We need the bolt that clamps a skateboard truck's steering stack to its aluminium baseplate. Measure from the face under its head.

- 0 to 14.8 mm: a 9.6 mm hole in the baseplate, countersunk at 45 degrees to 10.8 mm where the head bears. The head sits in a pocket with walls about 15.5 mm apart and 8 mm of depth.
- Above that: washers with 10 mm holes and rubber bushings with 9.8 mm bores.
- 42.8 mm: the bearing face of a thin 3/8-24 UNF nylon-insert nut, 6.8 mm high. Riders tighten it up to two turns further, and the thread must pass right through the nylon.
- The tip must stay under 53 mm, below a face that slides on rails.

The bolt must not turn with the nut. At full lean the rubber bends it by an estimated 20 Nm where it leaves the baseplate. It gets wet. Yearly need: 60,000.

Bending decides the steel. At 9.525 mm diameter, 20,000 Nmm / 85 mm³ = 236 MPa, repeated with every turn of the board. Boron bolt steel 23MnB4 hardened to grade 8 yields well above 600 MPa, so one hard lean won't bend it for good. Repeated leans are another matter: with a tensile strength of about 1,030 MPa, a smooth bar endures roughly half, 500 MPa, and the end of the splines at the hole's edge can halve that again, to about 250. That is hardly more than 236, so pins pressed into baseplates must pass a fatigue test at 20 Nm each way before the steel is settled. At this volume the pin is cold headed, with splines and thread rolled, then yellow zinc plated.

The length is 50.8 mm. The nut ends at 49.6, which leaves 1.2 mm, just over one turn, past the nylon. The thread covers the last 16 mm, enough for two turns of tightening.

Splines with a mean diameter of 9.7 mm fill the 9.6 mm hole and take the nut's torque. The head is a hexagon, 14.3 mm across flats and 4 mm high. It measures 16.5 mm over the corners, so walls 15.5 mm apart stop it if the splines ever strip. A 0.5 mm radius under the head eases the stress there. It spreads to 10.7 mm, inside the hole's 10.8 mm countersink, so the head still bears flat.

The model, in CadQuery:

```python
"""Kingpin. From the face under its head."""

import math

import cadquery as cq

TIP_CHAMFER = 0.7
KINGPIN_D = 9.525
KINGPIN_PROUD = 1.2
KINGPIN_L = 50.8
SPLINE_D = 9.7  # drawn plain at their mean diameter; the crests are rolled up to 10 and cut into the hole
HEAD_D, HEAD_AF, HEAD_H, HEAD_R = 16.7, 14.3, 4, 0.5  # trimmed to a hexagon, which can't turn between the pocket's walls
KINGPIN_NUT_H = 6.8
LOWER_H = 13.2
UPPER_H = 10.5
PRELOAD = 0.8  # the nut squeezes each bushing by this much
LOWER_STRIP = 1.21
UPPER_STRIP = 1.52
WEB = 3.2
EYE_AT = LOWER_STRIP + LOWER_H - PRELOAD + WEB / 2
UPPER_AT = EYE_AT + WEB / 2 - PRELOAD
NUT_AT = UPPER_AT + UPPER_H + UPPER_STRIP
GRIP = KINGPIN_L - (NUT_AT + KINGPIN_NUT_H + KINGPIN_PROUD)
SPLINE_L = GRIP - 0.5  # with its run-out it fills the hole

r, spline = KINGPIN_D / 2, SPLINE_D / 2
hexagon = cq.Workplane("XY").polygon(6, HEAD_AF / math.cos(math.pi / 6)).extrude(KINGPIN_L, both=True)
pin = (
    cq.Workplane("XZ")
    .polyline([(0, -HEAD_H), (HEAD_D / 2, -HEAD_H), (HEAD_D / 2, 0), (spline, 0), (spline, SPLINE_L), (r, GRIP),
               (r, KINGPIN_L), (0, KINGPIN_L)])
    .close()
    .revolve(360, (0, 0, 0), (0, 1, 0))
    .edges("%CIRCLE")
    .filter(lambda e: e.Center().z < 1)
    .fillet(HEAD_R)
    .intersect(hexagon)
    .faces(">Z")
    .edges()
    .chamfer(TIP_CHAMFER)
)

result = pin
```
